- Hand grip of a wallpaper seam roller; its front end carries the roller's bracket.
- Datum: centre of the front end face.
- Bracket foot: a stainless steel bar 9.53 ±0.41 mm wide and 5 mm thick, crossing the axis squarely, its front flush with the end face. It ends 9 mm past the axis on one side and runs out on the other. Any foot must fit any handle.
- An M4 x 16 countersunk stainless steel screw on the axis holds the foot, head flush with its front, tightened to 2 N m.
- Load: 150 N square to the axis, 21 mm ahead of the datum and 5.5 mm off the axis, toward the foot's short end.
- Grip: at least 80 mm long, for a wet hand.
- Room: 165 mm long and 24 mm across, so that it clears the wall when laid flat.
- Mass: 140 g at most.
- Wet paste and daily rinsing; 4,000 a year.

The mass limit rules out solid steel, which would come to about 370 g in this shape. Aluminium 6061-T6 gives 126 g, turned from bar. It is left bare, and the stainless steel foot and screw speed its corrosion where they touch it wet, so its life in wet paste is to be tested with both in place.

The foot lies in a milled slot 5 mm deep that runs right across the head. It is 10 mm wide, because the thickest foot measures 9.94 mm. The screw reaches 11 mm into the handle, so the thread is 13 mm deep and the drilling 16 mm.

The grip is a diamond knurl 90.5 mm long and 22 mm over its points. The blank there is turned to 21.4 mm and its neighbours to 20.5 mm, so the knurling wheels run out freely.

Behind the head the handle narrows to a 14.5 mm neck. There the load bends it with 150 N x 39 mm / 299 mm3 = 20 MPa, far below yield. Shallow ring grooves mark the collar and the tail. The whole is 145 mm long.

The part in CadQuery (millimetres):

```python
"""Handle."""

import math

import cadquery as cq

HANDLE_L = 145
PLAIN_D = 20.5  # head, collar and tail
HEAD_L = 9.5
HEAD_CHAMFER = 1.5
NECK_D = 14.5
NECK_FROM, NECK_TO = 12.5, 18
COLLAR_FROM = 35
GRIP_D, GRIP_FROM, GRIP_TO = 22, 43.5, 134  # over the points of a DIN 82 RGE 1.0 diamond knurl
KNURL_TEETH, KNURL_ROWS, KNURL_DEPTH = 60, 90, 0.5
BLANK_D = GRIP_D - 0.6  # as turned; the knurl's wheels raise the points from it
GRIP_STEP = (BLANK_D - PLAIN_D) / 2
TAIL_CHAMFER = 0.8
GROOVE_DEPTH, GROOVE_PITCH = 0.3, 2.7
COLLAR_GROOVE_R, COLLAR_GROOVES = 0.5, [37.5 + i * GROOVE_PITCH for i in range(2)]
TAIL_GROOVE_R, TAIL_GROOVES = 1, [137 + i * GROOVE_PITCH for i in range(3)]
TAP_DEPTH, TAP_DRILL_D, TAP_DRILL_DEPTH = 13, 3.3, 16  # below the slot's floor
SLOT_W = 10  # takes the thickest plate as rolled, 9.94; the screw's cone centres the foot
LEG_T = 5
SCREW_D = 4
HANDLE_OUTLINE = [  # radius, station
    (PLAIN_D / 2 - HEAD_CHAMFER, 0),
    (PLAIN_D / 2, HEAD_CHAMFER),
    (PLAIN_D / 2, HEAD_L),
    (NECK_D / 2, NECK_FROM),
    (NECK_D / 2, NECK_TO),
    (PLAIN_D / 2, COLLAR_FROM),
    (PLAIN_D / 2, GRIP_FROM - GRIP_STEP),
    (BLANK_D / 2, GRIP_FROM),
    (BLANK_D / 2, GRIP_TO),
    (PLAIN_D / 2, GRIP_TO + GRIP_STEP),
    (PLAIN_D / 2, HANDLE_L - TAIL_CHAMFER),
    (PLAIN_D / 2 - TAIL_CHAMFER, HANDLE_L),
]


def knurl():
    """The grip's pyramids: four flanks, patterned round it and along it in staggered rows, and closed at both ends."""
    rise, turn = (GRIP_TO - GRIP_FROM) / KNURL_ROWS, math.pi / KNURL_TEETH

    def facet(*corners):
        points = []
        for i, row in corners:
            radius = GRIP_D / 2 - KNURL_DEPTH * ((i + row) % 2)
            angle = i % (2 * KNURL_TEETH) * turn
            points.append(cq.Vector(radius * math.cos(angle), radius * math.sin(angle), GRIP_FROM + row * rise))
        return cq.Face.makeFromWires(cq.Wire.makePolygon(points, close=True))

    flanks = [((i, row), (i + side, row), (i, 1 - row)) for i, row in [(0, 0), (1, 1)] for side in (-1, 1)]
    places = [(2 * tooth + row, row) for row in range(KNURL_ROWS) for tooth in range(KNURL_TEETH)]
    faces = [facet(*[(i + di, row + drow) for i, row in flank]) for di, drow in places for flank in flanks]
    ends = [facet(*[(i, row) for i in range(2 * KNURL_TEETH)]) for row in (0, KNURL_ROWS)]
    return cq.Solid.makeSolid(cq.Shell.makeShell(faces + ends))


handle = (
    cq.Workplane("XZ")
    .polyline([(0, 0), *HANDLE_OUTLINE, (0, HANDLE_L)])
    .close()
    .revolve(360, (0, 0, 0), (0, 1, 0))
)
for radius, stations in [(COLLAR_GROOVE_R, COLLAR_GROOVES), (TAIL_GROOVE_R, TAIL_GROOVES)]:
    for z in stations:
        groove = (
            cq.Workplane("XZ")
            .moveTo(PLAIN_D / 2 - GROOVE_DEPTH + radius, z)
            .circle(radius)
            .revolve(360, (0, 0, 0), (0, 1, 0))
        )
        handle = handle.cut(groove)

slot = cq.Workplane("XY").box(SLOT_W, GRIP_D, LEG_T, centered=(True, True, False))
tap = cq.Workplane("XY", origin=(0, 0, LEG_T)).circle(SCREW_D / 2).extrude(TAP_DEPTH)
tap_drill = cq.Workplane("XY", origin=(0, 0, LEG_T)).circle(TAP_DRILL_D / 2).extrude(TAP_DRILL_DEPTH)
handle = handle.cut(slot).cut(tap).cut(tap_drill)

# the knurled grip takes the place of the blank
grip = cq.Workplane("XY", origin=(0, 0, GRIP_FROM)).circle(GRIP_D / 2).extrude(GRIP_TO - GRIP_FROM)
handle = handle.cut(grip).union(cq.Workplane(obj=knurl()), clean=False)

result = handle
```
